The socket joins a dial vacuum gauge to the plant, leads the vacuum to its sensing tube and carries the whole instrument (0.9 kg); 10,000 are needed a year, for dry air at up to 150 °C, tight against 1 bar. Heights are from the lower end, on the stem axis: an M20x1.5 gauge cock takes the bottom 24 mm, with a 6 x 5 mm spigot and a washer round it; a 17 mm spanner needs 12 mm of grip below the case; a rubber seal of 20.5 mm bore grips it from 46.8 to 49.4 mm, and the stem goes in through that seal. A flat oval tube, 18 mm front to back and 6 mm high, enters from one side at 73 mm and ends 3 mm from the axis, while a movement plate lies 1.5 mm in front of the axis from 80 mm up and a support plate 9.4 mm behind it from 76 mm up, both held by M3 screws at 85 and 96 mm.

One solid piece keeps the vacuum path down to a single soldered joint here. Free-cutting brass C360 turns fast, solders well and suits dry air.

The bar is turned to 22 mm at the top, a 21 mm neck that the seal grips by 0.25 mm a side, and the M20 thread. A relief 17.7 mm across and 4 mm long lets the thread tool run out. The 17 mm square is milled from 28 to 40 mm, below the seal.

Two flats, at 1.5 mm in front and 9.4 mm behind, leave 10.9 mm of brass. Each M3 hole goes right through, so one tapping takes a screw from either side.

The tube's seat is a round-ended pocket of 18.2 x 6.2 mm, which leaves 0.1 mm all round for solder. It is 8 mm deep at the middle. A 3 mm drilling up the axis meets a 3 mm cross drilling at 73 mm; both end in solid metal or in the seat, so no plug is needed.

CAD program (build123d, mm):

```python
"""Socket. Stands on its spigot, with the movement's ledge toward +y and the tube's seat toward +x."""

from collections import namedtuple
from build123d import *

AXIS_HEIGHT = 127
UP = (Align.CENTER, Align.CENTER, Align.MIN)
Sheet = namedtuple("Sheet", "t corners holes windows bends", defaults=((), ()))
SHELL_T = 0.6
STEM_Z = 14
STEM_THREAD = 20
SPIGOT_D = 6
SPIGOT_L = 5
THREAD_END = 24
RELIEF_D = 17.7
SQUARE, SQUARE_FROM, SQUARE_TO, SQUARE_TURN, NECK_D = 17, 28, 40, 45, 21
NECK_TO, SOCKET_D, SOCKET_L, BORE_D = 52, 22, 101, 3
LEDGE_FROM, BACK_FROM, SEAT_FLOOR, SOLDER_GAP = 79, 75.5, 3, 0.1
SOCKET_SCREWS = [(0, -31), (0, -42)]
TUBE_W = 18
TUBE_H = 6
TUBE_R = 54
PLATE_Z = 15.5
SUPPORT = Sheet(4, [(-17, -51, 4), (17, -51, 4), (17, -40.5, 4), (6.5, -40.5, 3), (6.5, 6.5, 6), (-6.5, 6.5, 6),
                    (-6.5, -40.5, 3), (-17, -40.5, 4)], [])
LEDGE, BACK = PLATE_Z - STEM_Z, SHELL_T + SUPPORT.t - STEM_Z  # the socket's two flats, from its axis


def stepped(steps, bore=0, lead_in=(0, 0)):
    """A round piece that stands on z = 0, with a chamfer at either end."""
    with BuildPart() as body:
        for n, (d, length) in enumerate(steps):
            with Locations((0, 0, height(steps[:n]))):
                Cylinder(d / 2, length, align=UP)
        for end, size in zip((0, -1), lead_in):
            if size:
                chamfer(body.edges().sort_by(Axis.Z)[end], size)
        if bore:
            Hole(bore / 2)
    return body.part


def height(steps):
    return sum(length for _, length in steps)


seat = AXIS_HEIGHT - TUBE_R
with BuildPart() as socket:
    add(stepped([(SPIGOT_D, SPIGOT_L), (STEM_THREAD, THREAD_END - SPIGOT_L), (RELIEF_D, SQUARE_FROM - THREAD_END),
                 (STEM_THREAD, SQUARE_TO - SQUARE_FROM), (NECK_D, NECK_TO - SQUARE_TO), (SOCKET_D, SOCKET_L - NECK_TO)], lead_in=(0.3, 0)))
    chamfer(socket.edges().filter_by_position(Axis.Z, SPIGOT_L, SPIGOT_L).sort_by(SortBy.LENGTH)[-1], 1)
    with BuildSketch(Plane.XY.offset(SQUARE_FROM)):
        Circle(SOCKET_D)
        Rectangle(SQUARE, SQUARE, rotation=SQUARE_TURN, mode=Mode.SUBTRACT)
    extrude(amount=SQUARE_TO - SQUARE_FROM, mode=Mode.SUBTRACT)
    for y, z, side in (LEDGE, LEDGE_FROM, Align.MIN), (BACK, BACK_FROM, Align.MAX):
        with Locations((0, y, z)):
            Box(SOCKET_D, SOCKET_D, SOCKET_L, align=(Align.CENTER, side, Align.MIN), mode=Mode.SUBTRACT)
    with BuildSketch(Plane.YZ.offset(SEAT_FLOOR)):
        with Locations((0, seat)):
            SlotOverall(TUBE_W + 2 * SOLDER_GAP, TUBE_H + 2 * SOLDER_GAP)
    extrude(amount=SOCKET_D, mode=Mode.SUBTRACT)
    Cylinder(BORE_D / 2, seat + BORE_D, align=UP, mode=Mode.SUBTRACT)
    with Locations(Location((0, 0, seat), (0, 90, 0))):
        Cylinder(BORE_D / 2, SOCKET_D, align=UP, mode=Mode.SUBTRACT)
    with Locations([Location((x, 0, AXIS_HEIGHT + y), (90, 0, 0)) for x, y in SOCKET_SCREWS]):
        Hole(3 / 2)  # M3

result = socket.part
```
